- Holds one free roller under a pipe crawler's frame rail. 80 a year, for wet pipes.
- Datum: the line of two M8 screws in the rail's upright inner face, 72 mm apart.
- Roller: 44 mm across and 15 mm wide. Its centre is 66 mm beyond the right screw as you face the rail's inner face, 46 mm below the line and 6 mm outboard of the rail's face.
- The roller's axis leans 45°. Its stud takes an M8 screw and seats on a flat 8.5 mm from the roller's centre, on the upper, outboard side.
- Height must adjust by a few millimetres, to set the crawler about 1 mm below the pipe's centre.
- The rail reaches 10 to 12.5 mm below the line.
- A brake cylinder's end can come down to 9 mm above the line, between the screws. It is round, 69 mm across at the foot, and its middle is 25 mm from the left screw.
- Worst wheel load: 1.4 kN, nearly square to the roller's axis.

An upright mounting face and a seat at 45° make one bend in one plate. I laser cut it and bend it through 45° with a 6 mm inside radius, under the rail.

The foot is 96 mm long and 28 mm high. Its two screw slots allow 4 mm of height adjustment. A notch 6 mm deep in its top edge clears the brake cylinder. It sits 8 mm to the left of the foot's middle, away from the roller. In the middle, its left corner would be less than 1 mm clear at the height given, and would run about 2 mm into the cylinder when the foot is set highest, with the screws at the bottom of the slots. Where it is, the notch clears by about 4 mm at the height given, and by at least 1 mm at any height. It goes no further left because only 3 mm of steel is left between it and the left slot.

The bent web runs on past the foot to the roller and takes the load nearly in its own plane, where it is stiff. It is weakest where the foot ends, 54 mm from the roller: 6 mm thick and about 27 mm deep. There 1.4 kN makes about 105 MPa, and the tread's 5° lean adds roughly 40 MPa across the plate. That would be tight for mild steel with shocks from weld beads, so I use S355. It must be the cold-forming grade, S355MC: ordinary S355 of this thickness needs an inside radius of about 10 mm.

The part in FreeCAD (millimetres):

```python
"""Right bracket.

x runs along the rail toward the roller, y down and z outboard. The origin is at the foot's left end, where the bend begins,
on the face away from the rail. The line of the screws lies at about y = -17, and the rail's face at z = 6.
"""

import math
import FreeCAD as App
import Part
from FreeCAD import Vector

CLEAR = {4: 4.5, 5: 5.5, 6: 6.6, 8: 9, 10: 11, 12: 13}
TUBE = 25
PLUG_SCREWS = (-228, -300)
ROLLER_V = 20.5
BRACKET_T = 6
BRACKET_BEND = 45
BRACKET_L = 150
BRACKET_FOOT = 96
BRACKET_H = 28
BRACKET_SCREW = 12
BRACKET_DROP = 5
BRACKET_NOTCH = 40  # from the foot's left end to the notch's middle


def sin(a):
    return math.sin(math.radians(a))


def cos(a):
    return math.cos(math.radians(a))


def taut_outline(circles):
    """The outline drawn taut round (x, y, radius), listed anticlockwise; radius 0 is a corner."""
    normals = [math.degrees(math.atan2(b[1] - a[1], b[0] - a[0]) - math.acos((a[2] - b[2]) / math.dist(a[:2], b[:2])))
               for a, b in zip(circles, circles[1:] + circles[:1])]

    def point(c, angle):
        return Vector(c[0] + c[2] * cos(angle), c[1] + c[2] * sin(angle), 0)

    edges = []
    for k, (a, b) in enumerate(zip(circles, circles[1:] + circles[:1])):
        if a[2]:
            middle = normals[k - 1] + (normals[k] - normals[k - 1]) % 360 / 2
            edges.append(Part.Arc(point(a, normals[k - 1]), point(a, middle), point(a, normals[k])).toShape())
        edges.append(Part.LineSegment(point(a, normals[k]), point(b, normals[k])).toShape())
    return Part.Face(Part.Wire(edges))


def flange(web, y, x0, x1, t, angle):
    """Bends the web up from a sheet's edge at y, inside radius t."""
    edge = Part.Face(Part.makePolygon([Vector(x0, y, 0), Vector(x0, y, t), Vector(x1, y, t), Vector(x1, y, 0), Vector(x0, y, 0)]))
    bend = edge.revolve(Vector(0, y, 2 * t), Vector(1, 0, 0), angle)
    place = App.Placement(Vector(0, y + 2 * t * sin(angle), 2 * t * (1 - cos(angle))), App.Rotation(Vector(1, 0, 0), angle))
    return bend.fuse(web.transformed(place.toMatrix()))


BRACKET_SCREWS = (BRACKET_SCREW, BRACKET_SCREW + PLUG_SCREWS[0] - PLUG_SCREWS[1])


def bracket_foot(hand):
    foot = Part.makeBox(BRACKET_FOOT, BRACKET_H, BRACKET_T, Vector(min(0, hand * BRACKET_FOOT), -BRACKET_H, 0))
    corners = [e for e in foot.Edges
               if abs(e.CenterOfMass.y + BRACKET_H) < 0.01 and abs(e.CenterOfMass.z - BRACKET_T / 2) < 0.01]
    foot = foot.makeFillet(4, corners)
    # notch for the brake cylinder, off the foot's middle as the cylinder is
    x, reach = hand * BRACKET_NOTCH, BRACKET_FOOT / 4 - 6
    slots = [taut_outline([(x - reach, -BRACKET_H, 6), (x + reach, -BRACKET_H, 6)])]
    # slots for setting the height: with the crawler about 1 below the pipe's centre, its clamping shoes lift the rollers off the wall
    y = 1 - TUBE / 2 - BRACKET_DROP
    for s in BRACKET_SCREWS:
        slots.append(taut_outline([(hand * s, y - 2, CLEAR[8] / 2), (hand * s, y + 2, CLEAR[8] / 2)]))
    return foot.cut([slot.extrude(Vector(0, 0, BRACKET_T)) for slot in slots])


def bracket_web(hand):
    corners = [(0, 0, 0), (hand * BRACKET_FOOT, 0, 0), (hand * BRACKET_L, ROLLER_V, 12), (hand * 4, 14, 4)]
    web = taut_outline(corners[::hand]).extrude(Vector(0, 0, BRACKET_T))
    return web.cut(Part.makeCylinder(CLEAR[8] / 2, BRACKET_T + 2, Vector(hand * BRACKET_L, ROLLER_V, -1)))


hand = 1

bracket = bracket_foot(hand).fuse(
    flange(bracket_web(hand), 0, *sorted((0, hand * BRACKET_FOOT)), BRACKET_T, BRACKET_BEND))

result = bracket.removeSplitter()
Part.show(result)
```
